- Closes the open end of a shelf-like ledge on the outside of a vending kiosk, where customers' hands and sleeves pass.
- The ledge is folded from 1.5 mm painted steel. Datum: the corner where its top face meets the wall.
- From there the ledge's top runs 54 mm out, its front lip hangs 33 mm down, and its back flange runs 96 mm down the wall. The top front fold has a 3 mm outside radius.
- The part covers the whole end and is fixed to the ledge before painting.
- Load: a hand leaning on the ledge's front edge, which tries to fold the top down.
- Indoors, wiped with wet cloths.
- Three ledges per kiosk, both ends: 1,800 a year.

This is an end cap that also works as a gusset. Welded to the top, lip and back flange, it stops the ledge's top from folding down at its ends. I cut it from 1.5 mm DC01, the ledge's own thickness, so the two weld evenly and take the same paint. It is a flat laser blank with no folds, and one shape serves both ends.

The top edge is 54 mm long, with a 3 mm corner that follows the ledge's fold. The front edge runs straight to 34 mm down, 1 mm past the lip, so the lip's raw end is covered. From there a hollow curve leads back to a 5 mm wide toe at 96 mm, level with the foot of the back flange. That leaves no square corner below the ledge to catch a sleeve. The lower front corner is rounded to 6 mm.

The model, in CadQuery:

```python
"""Ledge cheek."""

import cadquery as cq

SKIN = 1.5
LEDGE_OUT, LEDGE_H, LEDGE_LIP = 54, 96, 33

# A third number rounds that corner.
corners = [
    (0, 0),
    (LEDGE_OUT, 0, 3),
    (LEDGE_OUT, -LEDGE_LIP - 4, 6),
    (22, -64, 60),
    (5, -LEDGE_H, 2),
    (0, -LEDGE_H),
]

result = cq.Workplane("XY").polyline([c[:2] for c in corners]).close().extrude(SKIN)
for x, y, r in (c for c in corners if len(c) == 3):
    result = result.edges(cq.selectors.NearestToPointSelector((x, y, SKIN / 2))).fillet(r)
```
